Inside a flat elbow drive, one part must join motor magnets, shaft and wave generator, and leave room for a brake within the magnets. It turns at 1,000 rpm with 0.3 N m at peak.

Zero is the wave generator's back face; heights run toward the motor.

- Wave generator: plate 2 mm thick, 11 mm bore, four M3 clearance holes on a 17 mm circle.
- Shaft: 6.02 mm seat from −2 to 4.5, then an 8 mm collar.
- Felt seal: 28 mm bore, 34 mm outside, from 1 to 2 mm. It rubs on this part and keeps gear grease out.
- Magnet ring: 30 mm bore with its own steel back, bonded on, from 7.2 to 15.2.
- Brake: fixed, 26 mm across, starting at 7.0.
- Windings: fixed, 38 mm inside, starting at 3.7.

Make 150 a year.

The magnets bring their own steel, so the cup can be aluminium. I turn it from 7075-T6 bar and drill it afterwards.

The brake decides the wall. Between its 26 mm and the magnets' 30 mm there are 2 mm a side. A wall just under 1.2 mm leaves 0.8 mm of running clearance. The magnets sit against a 32 mm shoulder, which sets their height and stays 3 mm clear of the windings all round.

The web is 4.5 mm thick, from the wave generator to the shaft's collar. It takes the press fit on the shaft, and gives the four M3 screws their thread. A short 10.96 mm pilot centres the wave generator. The 28 mm hub beside it is the felt's running surface, and the next step starts 0.5 mm past the felt so that it does not drag.

CAD program (CadQuery, mm):

```python
"""Elbow rotor cup. The wave generator's back face, the brief's zero, lies at z = 20 here; z runs toward the motor."""

import cadquery as cq

LEAD_IN = 0.3
SLIP = 0.04
BOND = 0.05
GEAR_TOP = 20.5  # top of the circular spline
WAVE_PLATE_T = 2
STACK_Z = 27.2
CUP_WEB, CUP_WALL, CUP_HUB = 4, 1.2, 28
SHIELD_T = 0.5
SHAFT_SEAT = 6
WAVE_SCREWS = 4

# short strain wave set, size 14
wave_pcd, wave_bore = 17, 11
stack, rotor = 8, 30
stack_top = STACK_Z + stack

CUP_TOP = GEAR_TOP + CUP_WEB
WAVE_TOP = GEAR_TOP - SHIELD_T
WAVE_Z = WAVE_TOP - WAVE_PLATE_T


def disc(d, z, top):
    """A round disc of that diameter, from z up to its top."""
    return cq.Workplane("XY", origin=(0, 0, z)).circle(d / 2).extrude(top - z)


def rotor_cup():
    """Carries the magnet ring outside and the wave generator below; the felt ring runs on its hub, and the brake lies inside it."""
    pilot, seat, inside = wave_bore - SLIP, rotor - BOND, rotor - 2 * CUP_WALL
    screws = (
        cq.Workplane("XY", origin=(0, 0, WAVE_TOP))
        .polarArray(wave_pcd / 2, 0, 360, WAVE_SCREWS)
        .circle(3 / 2)
        .extrude(CUP_TOP - WAVE_TOP)
    )
    return (
        disc(pilot, WAVE_Z + 0.2, WAVE_TOP).faces("<Z").edges().chamfer(LEAD_IN)
        .union(disc(CUP_HUB, WAVE_TOP, GEAR_TOP + 2).faces("<Z").edges().chamfer(LEAD_IN))
        .union(disc(rotor + 2, GEAR_TOP + 2, STACK_Z).faces("<Z").edges().chamfer(LEAD_IN))
        .union(disc(seat, STACK_Z, stack_top).faces(">Z").edges().chamfer(LEAD_IN))
        .cut(disc(inside, CUP_TOP, stack_top))
        .cut(disc(SHAFT_SEAT, WAVE_Z + 0.2, CUP_TOP))
        .edges(cq.selectors.RadiusNthSelector(0)).chamfer(LEAD_IN)  # both ends of the shaft seat
        .cut(screws)
    )


result = rotor_cup()
```
